An optical switch moves one fibre past a row of eight, and this base keeps its units in line. Datum is the middle of a 7 mm ball rail, 40 mm long, along x. A fibre block, 28 x 30 mm, is centred at y 24.8; an actuator support, 6 mm thick and 46 wide, stands across the rail's line at x 31; a home sensor sits at x -17, y -27 and is 26 mm long in y. The actuator pushes with up to 25 N, 15 mm above the base. Fibres may differ in height by 0.16 mm in all. The underside lies on a flat shelf, in a warm, dry bay; 150 sets a year.

Height is what the switch can't adjust, so rail and fibre block stand on one and the same flat face. The base is a plain 6061 plate, 60 x 84 x 6 mm, milled; it adds no step between them.

Direction and position come from dowels, not screws. Two 3 mm dowels, 35 mm apart, form an edge for the rail to lie against, and two more, set diagonally, locate the fibre block. All four are pressed into holes in the same plate, so the rail or the fibre block can be removed and put back without a new alignment. The home sensor has only its M3 screws in 3.4 mm holes, which let it shift 0.2 mm either way: once it has been moved, the switch's zero must be set again.

The load is small: 25 N at 15 mm makes 0.4 N m. The 6 mm thickness is there for the threads and to hold the dowels upright.

The actuator support is screwed from below. Those heads are countersunk, because the underside must lie flat. Two M4 holes beside the units fix the finished switch to its shelf from above.

The part in CadQuery (millimetres):

```python
"""Switch plate."""

import cadquery as cq


def row(count, pitch):
    return [(k - (count - 1) / 2) * pitch for k in range(count)]


CLEARANCE = {2: 2.4, 2.5: 2.9, 3: 3.4, 4: 4.5, 5: 5.5}
DOWEL = 3
PRESS = -0.03
RAIL_W, RAIL_PITCH = 7, 15

SCAN_RANGE, SUBPLATE_T, SUBPLATE = (-4, 4), 6, ((-24, 36), (-42, 42))
SCAN_BLOCK = 18
SCAN_WING = (-6, -27)
BLOCK_GAP = 0.8
FEED_L = 30
SCAN_RAIL_SCREWS = [(x, 0) for x in row(2, 2 * RAIL_PITCH)]
FEED_Y = (SCAN_BLOCK + FEED_L) / 2 + BLOCK_GAP
FEED_SCREWS = [(x, FEED_Y) for x in row(2, 18)]
SWITCH_DOWELS = [(x, FEED_Y + x) for x in row(2, 18)] + [(x, (RAIL_W + DOWEL) / 2) for x in row(2, 35)]  # two locate the feed block, two are the rail's reference edge
ACTUATOR_X = 34
ACTUATOR_MOUNT = (46, 31, 6)
ACTUATOR_MOUNT_SCREWS = [(ACTUATOR_X - ACTUATOR_MOUNT[2] / 2, y) for y in row(2, 36)]
SUBPLATE_SCREWS = [(14, -34), (21, 28)]
SENSOR_REACH = 7
SENSOR_SCREWS = [(SCAN_WING[0] + SCAN_RANGE[0] - SENSOR_REACH, SCAN_WING[1] + y) for y in row(2, 19.5)]

(X0, X1), (Y0, Y1) = SUBPLATE

plate = (
    cq.Workplane("XY")
    .moveTo((X0 + X1) / 2, (Y0 + Y1) / 2)
    .rect(X1 - X0, Y1 - Y0)
    .extrude(-SUBPLATE_T)
    .edges("|Z")
    .fillet(3)
)

plate = (
    plate.faces(">Z")
    .workplane(origin=(0, 0, 0))
    .pushPoints(SCAN_RAIL_SCREWS)
    .hole(2)
    .faces(">Z")
    .workplane(origin=(0, 0, 0))
    .pushPoints(FEED_SCREWS + SENSOR_SCREWS)
    .hole(3)
)

# For ISO 10642: 90 degrees, 2.24 d across.
plate = (
    plate.faces("<Z")
    .workplane(origin=(0, 0, 0))
    .pushPoints(ACTUATOR_MOUNT_SCREWS)
    .cskHole(CLEARANCE[3], 2.24 * 3, 90)
)

plate = (
    plate.faces(">Z")
    .workplane(origin=(0, 0, 0))
    .pushPoints(SUBPLATE_SCREWS)
    .hole(CLEARANCE[4])
    .faces(">Z")
    .workplane(origin=(0, 0, 0))
    .pushPoints(SWITCH_DOWELS)
    .hole(DOWEL + PRESS)
)

result = plate
```
